Operators read the breaker's state through a window in the front cover: a ring for open, an upright bar for closed. The sign must be driven straight from the main shaft, so it can't lie.

From the shaft's axis, y forward and z up: the cover's inner face is at y 150.5, and the window, 33 wide and 25 high, is centred at z −9. The shaft is 25 in diameter with an 8 mm cross hole, upright when open. Closing turns it 20.6°, front side upward. The drive fills y 19 to 122 from z 38 up, and from z 66 up its coils stand out to y 140.5; a steel bridge lies at y 39 to 97, its top at z −52. Along the shaft, 30 mm are free each side of the window's centre.

It starts and stops hard at every operation, 10,000 in all. 1,200 a year.

Low inertia matters here, so I mould it in PA6 as one light piece: hub, web and a curved face. The face has a radius of 146, which leaves 4.5 to the cover, and is 38 wide behind the 33 mm window. It spans 36°, from −32° to +4°, so it fills the window in both states. Closed, its top edge stays 4.5 below the drive's coils.

The ring, 16 outside and 11 inside, sits 3.6° below the horizontal, level with the window. The bar, 16.4 by 2.5, sits 20.6° lower and comes up as the shaft turns; the slide that forms it is 15 high there, and the face slopes. Both are 0.7 deep and formed by a slide. Bare recesses in the flag's own green would be too faint to read in the shade behind the cover, so I have both filled with white two-component paint that holds on PA6, and the face around them wiped clean, before the flag is fitted.

The web and face are 3 thick, and a rib along the web keeps it from whipping. The web is narrow enough to pass between drive and bridge. The hub is 24 long; its 8 mm pin hole is drilled in a jig after moulding, which keeps the marks true to the shaft.

The part in CadQuery (millimetres):

```python
"""Position flag, drawn open. From the shaft's axis x is forward and y up; z runs along the shaft from the window's centre.

FRONT_Y, FLAG_AT, SHAFT and DRIVE_PIN are places in the whole breaker, and serve only to work out angles.
"""

from math import acos, atan2, cos, degrees, radians, sin
import cadquery as cq

FRONT_Y = 312
FLAG_AT = (53, 161)
SHAFT = (168, 170)
SHAFT_D = 25
HUB_D = 40
HUB_L = 24
HUB_BORE = SHAFT_D + 0.04
HUB_PIN_D = 8
DRIVE_PIN, STROKE = (236, 150), 25
FLAG_R, FLAG_W, FLAG_WALL, FLAG_SPAN = 146, 38, 3, (-32, 4)


def polar(centre, radius, angle):
    return centre[0] + radius * cos(radians(angle)), centre[1] + radius * sin(radians(angle))


def heading(a, b):
    return degrees(atan2(b[1] - a[1], b[0] - a[0]))


DRAFT = 0.6


def arm(hub_r, tip_r, length, angle):
    """A lever's arm: hub and tip circles with their tangents."""
    tip, flank = polar((0, 0), length, angle), degrees(acos((hub_r - tip_r) / length))
    hub_arc = [polar((0, 0), hub_r, angle + a) for a in (flank, 180, -flank)]
    tip_arc = [polar(tip, tip_r, angle + a) for a in (-flank, 0, flank)]
    return (
        cq.Workplane("XY")
        .moveTo(*hub_arc[0])
        .threePointArc(hub_arc[1], hub_arc[2])
        .lineTo(*tip_arc[0])
        .threePointArc(tip_arc[1], tip_arc[2])
        .close()
    )


def arc_slot(radius, width, start, end):
    """A slot along an arc about the origin, with round ends."""
    centre, middle = (0, 0), (start + end) / 2
    inner, outer = radius - width / 2, radius + width / 2
    return (
        cq.Workplane("XY")
        .moveTo(*polar(centre, outer, start))
        .threePointArc(polar(centre, outer, middle), polar(centre, outer, end))
        .threePointArc(polar(polar(centre, radius, end), width / 2, end + 90), polar(centre, inner, end))
        .threePointArc(polar(centre, inner, middle), polar(centre, inner, start))
        .threePointArc(polar(polar(centre, radius, start), width / 2, start - 90), polar(centre, outer, start))
        .close()
    )


def flag_moulding():
    """Shows a ring in the cover's window when open, and a bar when closed."""
    r, wall, half, bore, seen = FLAG_R, FLAG_WALL, FLAG_W / 2, HUB_BORE / 2 + 0.05, heading(SHAFT, (FRONT_Y, FLAG_AT[1]))
    swing = heading(SHAFT, (DRIVE_PIN[0], DRIVE_PIN[1] + STROKE)) - heading(SHAFT, DRIVE_PIN)
    middle, rib = sum(FLAG_SPAN) / 2, [(2, 0), (2, wall / 2), (1, wall / 2), (0.9, 6)]

    # recesses, filled with white paint after moulding
    marks = (
        cq.Workplane("YZ")
        .workplane(offset=r - 30)
        .moveTo(r * sin(radians(seen)), 0)
        .circle(16 / 2)
        .circle(11 / 2)
        .moveTo(r * sin(radians(seen - swing)), 0)
        .rect(15, 2.5)
        .extrude(31)
        .cut(cq.Workplane("XY").circle(r - 0.7).extrude(half, both=True))
    )

    # the hub's seam is turned away from the arm
    hub = (
        cq.Workplane("XY")
        .circle(bore + wall)
        .extrude(HUB_L / 2, taper=DRAFT)
        .rotate((0, 0, 0), (0, 0, 1), 180)
    )
    body = (
        arc_slot(r - wall / 2, wall, *FLAG_SPAN)
        .extrude(half, taper=DRAFT)
        .union(arm(13, 8, r - 9, middle).extrude(wall / 2))
        .union(hub)
    )
    # where the web meets the hub and the flag's wall
    body = (
        body.edges("%CIRCLE")
        .filter(lambda e: abs(e.Center().z - wall / 2) < 1e-3 and e.radius() > 13.5)
        .fillet(0.75)
    )

    stiffener = (
        cq.Workplane("YZ")
        .polyline(rib + [(-y, z) for y, z in rib[::-1]])
        .close()
        .extrude(r - wall / 2)
        .edges("|X")
        .edges(cq.selectors.BoxSelector((0, -1.1, wall / 2 - 0.1), (r, 1.1, wall / 2 + 0.1)))
        .fillet(0.75)
        .rotate((0, 0, 0), (0, 0, 1), middle)
    )
    shaft = (
        cq.Workplane("XZ")
        .polyline([(0, 0), (bore, 0), (bore + 0.12, HUB_L / 2), (0, HUB_L / 2)])
        .close()
        .revolve(360, (0, 0, 0), (0, 1, 0))
    )
    return body.union(stiffener).cut(shaft).mirror("XY", union=True).cut(marks)


moulding = flag_moulding()
result = moulding.cut(cq.Workplane("XZ").circle(HUB_PIN_D / 2).extrude(HUB_D, both=True))
```
